A floor-standing steriliser rolls on four castors, and its heavy lid swings out to the right. This piece lies on the 2 mm base sheet along the left side. It carries two castors and balances part of the lid.

Datum: middle of the piece, on the base; x to the right, y to the rear.
- Castor stems, M10, come up through the base at x = 0, y = ±218 and stand 13 mm above it. Each may push up with 400 N.
- A drain valve's foot, 20 mm across, must rest 50 mm above the base at x = -8, y = 101. An M6 screw reaches it from below.
- Weight: at least 6.5 kg.
- Room: bracket feet begin at x = -21; the base is flat to y = ±268.
- Inside a cabinet that may be damp. 600 a year.

The piece has to be heavy and 50 mm high, so a solid steel bar does everything at once. I saw it from S235, 40 × 50 × 480. That weighs 4 × 5 × 48 × 7.85 / 1000 = 7.5 kg. A 30 mm wide bar would give only 5.7 kg, and 40 still leaves 1 mm to the bracket feet.

The length carries the bar 22 mm past each castor stem. The stems screw straight into it: M10 holes, threaded 16 deep and drilled to 20, take the 13 mm of stem without bottoming.

A plain 7 mm hole goes right through at x = -8, y = 101 for the valve's M6 screw, so the valve stands on the bar's top face and needs no bracket. Zinc plating keeps off rust.

The part in CadQuery (millimetres):

```python
"""Left rail."""

import cadquery as cq

CASTOR_X = 183
CASTOR_Y = 218
RAIL_W = 40
RAIL_L = 480
LEFT_RAIL_H = 50
DRAIN_X = -191
DRAIN_Y = 101

RAIL_TAPS, RAIL_BOLT = [(0, -CASTOR_Y), (0, CASTOR_Y)], (DRAIN_X + CASTOR_X, DRAIN_Y)


def rail(high):
    return (
        cq.Workplane("XY")
        .box(RAIL_W, RAIL_L, high, centered=(True, True, False))
        .pushPoints(RAIL_TAPS)
        .circle(10 / 2)
        .cutBlind(16)
        .pushPoints(RAIL_TAPS)
        .circle(8.5 / 2)
        .cutBlind(20)
    )


d = 7

result = rail(LEFT_RAIL_H).pushPoints([RAIL_BOLT]).circle(d / 2).cutThruAll()
```
